Design the conductor that takes one phase, 600 A, from a thyristor stack to the output switch. Datum: x from the cabinet's centre, y back from the door faces, z from the floor.

- Switch terminal: contact face at y = 168, M10 screw from the front at x = 350, z = 443.
- Stack: contact face at y = 440, M10 screw from the front at x = -279, z = 1,425.
- On the right, carriers and an earth bar block y = 210 to 460 from z = 400 upwards. The uprights that hold them, at x = 0 and 592, fill y = 460 to 510 down to the sill at z = 151.
- The next phase's bar crosses at z = 500 with its rear face at y = 594. Keep 25 mm of air.
- Insulators with M8 threads end at y = 624: at z = 500 for x = -170, 0 and 220, and at x = -279, z = 780. They stand on the next phase's bar; only the row at x = 0 goes on to the frame.
- An insulating strip ties the bar to the other two phases' bars, which run beside it at x = 420 and 490. Its M8 screw comes from below at x = 350, y = 400. The strip is not fixed to the frame.

A fault pushes neighbouring bars apart with 19 N/mm. The surrounding air is warm. 300 a year.

I use 40 x 12 mm copper flat: 600 / 480 = 1.25 A/mm². One bent piece avoids joints along the way.

From the switch the bar drops to z = 353, passes under the carriers and earth bar, and rises behind them. It crosses at z = 500 with its front face at y = 624, on the insulators and 30 mm from the next phase. Then it climbs and steps forward to the stack.

Four bends are on the flat at 20 mm radius, measured to the centre line. The two in the crossing plane are edgewise and need 80 mm, so that the copper does not tear. Straights between bends are at least 47 mm, for the bender to grip.

The fault bends the 220 mm span to about 100 MPa at a 9 mm hole; the longer spans round the corners at both ends are to be tested. Only the row of insulators at x = 0 holds it to the frame. From there it is about 990 mm along the bar to the switch and 1,340 mm to the stack, so the test needs all three bars with their strip and insulators.

Both ends are tapped M10, since the screws come from the front. The strip's M8 hole is tapped too. The bar is silver plated, then epoxy coated between its pads.

CAD program (FreeCAD, mm):

```python
"""Common bar A."""

import FreeCAD as App
import Part
from FreeCAD import Vector

CLEAR = {4: 4.5, 5: 5.5, 6: 6.6, 8: 9, 10: 11, 12: 13.5}  # clearance holes
SIDES = (-1, 1)
TUBE = 50
UPRIGHT_Y = 460
BAY_X = 305
ROW_ZS = (1600, 1100, 600)  # input, bypass, output; and the stacks of phases A, B, C
COLUMN_PITCH, POLE_PITCH = 230, 70
COLUMN_XS = [BAY_X + s * COLUMN_PITCH / 2 for s in SIDES]
POLE_XS = [x + k * POLE_PITCH for x in COLUMN_XS for k in (-1, 0, 1)]
TERMINAL_Z = 157
PAN_Y = 210
STACK_XS, CELL_Z = (-411, -179), 120  # a cell is one puck between two sinks, 14 kg
LAMINATE_T = 20
PAD_X = 100
MOUNT_Z = 55
PAD_Z = CELL_Z + MOUNT_Z
BAR_W = 40
BAR_T = 12
BAR_END = 20
FLAT_R = 20
EDGE_R = 80
JOG = 60
HOOK = 90
INSULATOR = 30
BUS_TAP = 10
BAR_Y = PAN_Y - INSULATOR - BAR_T / 2  # the bars that lie behind the switch terminals
PLATE_FRONT = UPRIGHT_Y - LAMINATE_T
PLANE_PITCH = INSULATOR + BAR_T
PLANE_YS = [UPRIGHT_Y + TUBE + INSULATOR + BAR_T / 2 + k * PLANE_PITCH for k in range(4)]
PLANES = {"frame": -1, "1A": 0, "2A": 0, "C": 0, "1B": 1, "B": 1, "2B": 2, "A": 2, "1C": 3, "2C": 3}  # feed bars by source and phase, common bars by phase
FEED_ZS, COMMON_Z = (1700, 1635), 500
COMMON_HOOK_Z = ROW_ZS[2] - TERMINAL_Z - HOOK
PAD_ZS = (ROW_ZS[0] - PAD_Z, ROW_ZS[1] - PAD_Z, ROW_ZS[2] + PAD_Z)
HOOK_CLEAT_Y = 400
INNER_PAD_XS = (STACK_XS[0] + PAD_X, STACK_XS[1] - PAD_X)
OUTER_PAD_XS = (STACK_XS[0] - PAD_X, STACK_XS[1] + PAD_X)
BRACES = [  # x, z, and what a row of insulators ties together there, from front to rear
    (0, FEED_ZS[0], "frame 1A 1B 1C"), (-250, FEED_ZS[0], "1A 1C"), (0, FEED_ZS[1], "frame 2A 2B 2C"), (230, FEED_ZS[1], "2A 2B 2C"),
    (OUTER_PAD_XS[0], 1530, "1A 2B 1C"), (OUTER_PAD_XS[0], 1300, "2B 1C"), (OUTER_PAD_XS[0], 1060, "2B 1C"),
    (OUTER_PAD_XS[1], 1530, "2A 1B 2C"), (OUTER_PAD_XS[1], 1300, "1B 2C"), (OUTER_PAD_XS[1], 1060, "1B 2C"),
    (0, COMMON_Z, "frame C B A"), (220, COMMON_Z, "C B A"), (-170, COMMON_Z, "C B A"), (INNER_PAD_XS[1], 780, "B A"),
]


def bar_runs(route):
    """Each straight of a bar that starts with its width along x: its start, the ways of its width and of its run, its length, and the way and radius of the next bend."""
    points = [Vector(*p) for p in route]
    ways = [(b - a).normalize() for a, b in zip(points, points[1:])]
    across, before = Vector(1, 0, 0), 0
    for a, b, way, toward in zip(points, points[1:], ways, ways[1:] + [None]):
        edgewise = round(toward.dot(across)) if toward else 0
        radius = EDGE_R if edgewise else FLAT_R if toward else 0
        yield a + way * before, across, way, (b - a).Length - before - radius, toward, radius
        across, before = way * -edgewise if edgewise else across, radius


def make_section(center, across, way):
    """The bar's cross-section, square to its way."""
    u, v = across * (BAR_W / 2), way.cross(across) * (BAR_T / 2)
    corners = [center - u - v, center + u - v, center + u + v, center - u + v]
    return Part.Face(Part.makePolygon(corners + corners[:1]))


def make_bent_bar(route, holes, cleats):
    """A bar bent along a route, about the route's start; holes are (x, y, z, d), along y; cleats are the places of upright M8 holes."""
    start = Vector(*route[0])
    parts = []
    for origin, across, way, length, toward, radius in bar_runs([Vector(*p) - start for p in route]):
        parts.append(make_section(origin, across, way).extrude(way * length))
        if toward:
            end = origin + way * length
            parts.append(make_section(end, across, way).revolve(end + toward * radius, way.cross(toward), 90))
    bar = parts[0].multiFuse(parts[1:]).removeSplitter()
    for *at, d in holes:
        for s in SIDES:
            bar = bar.cut(Part.makeCylinder(d / 2, BAR_T / 2, Vector(*at) - start, Vector(0, s, 0)))
    for at in cleats:
        for s in SIDES:
            bar = bar.cut(Part.makeCylinder(8 / 2, BAR_T / 2, Vector(*at) - start, Vector(0, 0, s)))
    return bar


def stack_route(name, way, pole_x, hook_z, run_z, x, z):
    """From a switch terminal round the pan, across the cabinet in the bar's own plane, and to a stack's pad at x, z; way is 1 over the top, -1 underneath."""
    terminal_z, plane_y, y = hook_z - way * HOOK, PLANE_YS[PLANES[name]], PLATE_FRONT + BAR_T / 2
    route = [(pole_x, BAR_Y, terminal_z - way * BAR_END), (pole_x, BAR_Y, hook_z), (pole_x, plane_y, hook_z), (pole_x, plane_y, run_z),
             (x, plane_y, run_z), (x, plane_y, z + way * JOG), (x, y, z + way * JOG), (x, y, z - way * BAR_END)]
    braced = [(i, plane_y, k, 8 if bars.split()[0] == name else CLEAR[8]) for i, k, bars in BRACES if name in bars.split()]
    return route, [(pole_x, BAR_Y, terminal_z, BUS_TAP), *braced, (x, y, z, BUS_TAP)], [(pole_x, HOOK_CLEAT_Y, hook_z)]


def common_route(phase):
    return stack_route("ABC"[phase], -1, POLE_XS[3 + phase], COMMON_HOOK_Z, COMMON_Z, INNER_PAD_XS[1], PAD_ZS[phase])


phase = 0

result = make_bent_bar(*common_route(phase))
Part.show(result)
```
